We need a plain bearing for the upper end of a press link. It sits in an iron eye of 42 mm bore and runs on a hardened pin of nominally 35 mm, ground to 34.96 mm for play. The eye is 33.6 mm wide and works in a fork with a 34 mm gap, so the bearing must not stand out of it.

At each stroke the link pulls on the pin with up to 59 kN. It never turns fully: it rocks about 4 degrees to either side, up to 2,000 times a day. This pull falls on the half of the eye away from the link's shank.

Grease arrives once a shift through a 4 mm way, at mid length, on the shank side. The surroundings are dry and dusty. Quantity: 200 a year.

Pressure decides the material. After the groove and the end chamfers, 28.1 mm of length carries the load, so the pin presses with 59,000 / (35 x 28.1) = 60 MPa. The motion is only a slow rocking, so I choose aluminium bronze for its strength. The bush is turned from cast tube.

It is as long as the eye, 33.6 mm, the most it can be without standing out. Outside it is 0.065 mm over its 42 mm seat, and this press fit holds it. Pressing closes the bore, so that is turned to 35.05 mm and comes to its running size in the eye: 35.00 mm, 0.04 mm over the pin.

Rocking by 4 degrees would not carry grease round the pin. A groove 4.5 mm wide and 1 mm deep therefore runs right round the bore at mid length. A single 4 mm hole feeds it from the shank side, where the cut does not press.

The model, in OpenSCAD:

```openscad
// Small end bush.

$fn = 96;

PRESS = 0.065;  // on what is pressed into an H7 seat of 42
CLOSES = 0.8;  // the share of it by which a bush's bore closes
END_PLAY = 0.2;
BROKEN = 0.5;  // edges of cut pieces
GREASE_WAY = 4;
FORK_W = 34;
GROOVE_H = 1;
PIN_D = 35;
SMALL_SEAT_D = 42;
SMALL_END_W = FORK_W - 2 * END_PLAY;

// A ring with chamfered ends.
module sleeve(bore, outside, length, edge = BROKEN) {
    ri = bore / 2;
    ro = outside / 2;
    rotate_extrude()
        polygon([
            [ri + edge, 0],
            [ro - edge, 0],
            [ro, edge],
            [ro, length - edge],
            [ro - edge, length],
            [ri + edge, length],
            [ri, length - edge],
            [ri, edge]
        ]);
}

// A groove round the bore of a bush, fed by a hole toward -x.
module grease_groove(bore, z, width) {
    translate([0, 0, z]) {
        cylinder(d = bore + 2 * GROOVE_H, h = width, center = true);
        rotate([0, -90, 0])
            cylinder(d = GREASE_WAY, h = bore);
    }
}

// Bore and outside of a bush as it is turned; in its seat the bore closes to H8.
function unpressed_bore(bore) = round((bore + CLOSES * PRESS) * 100) / 100;
function unpressed_outside(seat) = seat + PRESS;

bore = PIN_D;
outside = SMALL_SEAT_D;
length = SMALL_END_W;
groove = GREASE_WAY + 0.5;
edge = BROKEN;

// The bush lies along Y.
rotate([-90, 0, 0])
    difference() {
        sleeve(unpressed_bore(bore), unpressed_outside(outside), length, edge);
        grease_groove(bore, length / 2, groove);
    }
```
